Design the main member that spans a gantry and carries a hanging robot arm at its middle. Datum: centre of its underside, x along the span, y to the rear.
- It rests on two columns centred at x = ±1,790. Each is 350 wide, and the joint screws' heads leave 360 mm between them across the span.
- 10 mm end plates must end flush with the columns' outer faces.
- Two kinds of plate are welded to its underside: one of 400 × 400 × 30 at the middle, which takes the arm, and a 23 mm pad over each column, which takes the joint screws.
- The arm and its load weigh 250 kg and twist the member with up to 2,500 N m. They may add at most 0.1 mm of sag and 0.2 mrad of twist.
- Cover sheets screw to its top with M4 at x = ±435, ±577 and ±1,497, y = ±88.
- On the front, a hose boom takes four M10 at ±42 mm about x = 0, 90 above the underside.
- Two M6 cable clamps hang below, at (−1,200, 100) and (1,000, 120).
- 60 a year, indoors.

Twist rules out an open section, so this is a closed square tube, 300 × 300 × 12 in S235. It fits between the joint screws with 30 mm to spare on each side.

- Sag under the arm and its load, taken as simply supported: 2,450 × 3,580³ / (48 × 210,000 × 1.83 × 10⁸) = 0.06 mm.
- Twist: each half takes 1,250 N m over 1,790 mm. With a torsion constant of 12 × 288³ = 2.9 × 10⁸ mm⁴ that gives 0.1 mrad.

The length is 3,910 mm: the columns' outer faces are 3,930 apart, less two end plates. It weighs about 410 kg.

The tube is stock, sawn to length. All fixings are tapped straight through the 12 mm wall: twelve M4 on top, four M10 in front and two M6 below. The inside cannot be reached once the ends are closed, so nuts are out of the question.

The model, in CadQuery:

```python
"""Beam core. The origin is the middle of the tube, 150 above the brief's datum; x and y are the brief's, and z looks up."""

import cadquery as cq

MOUNT_Z = 2295  # the arm's mounting face above the floor

COLUMN_X = 1790
CORE = 350
BEAM = 300
BEAM_WALL = 12
MOUNT_T = 30
END_T = 10
BEAM_Z = MOUNT_Z + MOUNT_T
BEAM_END = COLUMN_X + CORE / 2 - END_T
SEAM_X = 475
FASCIA_END = 1597
HANGER_X = sorted(side * x for x in (SEAM_X - 40, SEAM_X + 102, FASCIA_END - 100) for side in (-1, 1))
FASCIA_SCREW_Y = 88
BOOM_Z = 2415
BOOM_POINTS = [(x, y) for y in (-42, 42) for x in (-42, 42)]
BEAM_STUDS = [(-1200, 100), (1000, 120)]


def square_bar(side, rounding):
    return cq.Workplane("YZ").rect(side, side).extrude(BEAM_END, both=True).edges("|X").fillet(rounding)


tube = square_bar(BEAM, 2 * BEAM_WALL).cut(square_bar(BEAM - 2 * BEAM_WALL, BEAM_WALL))

fascia_taps = (
    cq.Workplane("XY", origin=(0, 0, BEAM / 2))
    .pushPoints([(x, y) for y in (-FASCIA_SCREW_Y, FASCIA_SCREW_Y) for x in HANGER_X])
    .circle(4 / 2)
    .extrude(-BEAM_WALL)
)
boom_taps = (
    cq.Workplane("XZ", origin=(0, -BEAM / 2, BOOM_Z - BEAM_Z - BEAM / 2))
    .pushPoints(BOOM_POINTS)
    .circle(10 / 2)
    .extrude(-BEAM_WALL)
)
stud_taps = (
    cq.Workplane("XY", origin=(0, 0, -BEAM / 2))
    .pushPoints(BEAM_STUDS)
    .circle(6 / 2)
    .extrude(BEAM_WALL)
)

result = tube.cut(fascia_taps).cut(boom_taps).cut(stud_taps)
```
